The belt housing of a roof-cleaning head is serviced from behind. This part frames that opening and takes the removable cover. Datum: x from the middle, z from the spindle axes.
- It joins the rear edges of a steel shell: sides at x = ±274, top at z = 50, raised to 97 between x = ±62, floor at z = −50 out to x = ±205 and then rising at 20 degrees.
- These must pass through it: a gearbox from x = −27 to 70 and z = −40 to 40 with 5 mm corner radii; a 30 mm coupling above it at x = 0, up to z = 85.5; two round housings of 78 mm at x = ±173.
- A 3 mm cover seals on foam that is held to 2 mm by spacers. M5 × 10 screws hold it, and are undone only for service.
- Outdoors, in spray. One per head, 150 heads a year.

The opening has to be nearly as large as the housing, so this is a narrow frame: 5 mm S235 plate, laser-cut, tapped and welded to the shell.

The rim is 8 mm wide. That leaves 84 mm of height, so the 80 mm gearbox passes with 2 mm above and below, and the 78 mm housings with 3. An 8 mm rim is too narrow to surround an M5 thread well, so each of the ten screws gets a lug of 7 mm radius. The lugs at x = 75 pass the gearbox's rounded corners by only 0.2 mm, which a welded frame can't be relied on to keep. So the gearbox goes in 3 mm nearer the middle, where the lugs clear it by 2.8 mm, and is moved across once it is past the plate.

The plate is 5 mm thick for the thread: a 10 mm screw uses 3 mm in the cover and 2 in the spacer, and fills the remaining 5. The longest gap between screws is 189 mm, along the top edge.

The part in CadQuery (millimetres):

```python
"""Beam back. Here y is the height from the spindle axes; the cover's side is z = 0, and z points to the front."""

import math
import cadquery as cq

SIDES = (-1, 1)  # left, right
SHEET = 2.5
DECK_L = 600
LEG_W = 26
WINDOW_X = DECK_L / 2 - LEG_W
BEAM_H = 100
BOX_X, BOX_TOP = 62, 97  # raised centre box
KEEL_X, KEEL_RISE = 205, 20  # the floor rises to the sides from here, degrees
KEEL_END = -BEAM_H / 2 + (WINDOW_X - KEEL_X) * math.tan(math.radians(KEEL_RISE))
RIM = 8
LUG_R = 7
CORNER_R = 3
BACK_T = 5
COVER_SCREWS = [(side * x, z) for side in SIDES for x, z in ((75, 42), (75, -42), (235, -30.5), (264, 40), (54, 89))]


def plate(points):
    """A plate with its outline through (u, v) or (u, v, corner radius)."""
    body = cq.Workplane("XY").polyline([p[:2] for p in points]).close().extrude(BACK_T)
    for u, v, r in (p for p in points if len(p) == 3):
        body = body.edges(cq.selectors.NearestToPointSelector((u, v, BACK_T / 2))).fillet(r)
    return body


def mirrored(half):
    """Both halves of an outline, from its right half."""
    return half + [(-p[0], *p[1:]) for p in reversed(half)]


def beam_section(inset=0, corner=CORNER_R):
    """The housing's outline seen from the front, between its sides."""
    low, slope = -BEAM_H / 2, math.radians(KEEL_RISE)
    end = KEEL_END + inset * (1 / math.cos(slope) - math.tan(slope))
    return mirrored([(KEEL_X - inset * math.tan(slope / 2), low + inset), (WINDOW_X - inset, end, corner), (WINDOW_X - inset, -low - inset, corner),
                     (BOX_X - inset, -low - inset, corner), (BOX_X - inset, BOX_TOP - inset, 2 * SHEET)])


def beam_rim(inset):
    """The rim that the cover closes on, with a lug at each screw."""
    lugs = cq.Workplane("XY").pushPoints(COVER_SCREWS).circle(LUG_R).extrude(BACK_T)
    opening = plate(beam_section(RIM)).cut(lugs)
    return plate(beam_section(inset)).cut(opening)


back = (
    beam_rim(0)
    .faces(">Z").workplane(origin=(0, 0, 0))
    .pushPoints(COVER_SCREWS)
    .hole(5)  # M5
)

result = back
```
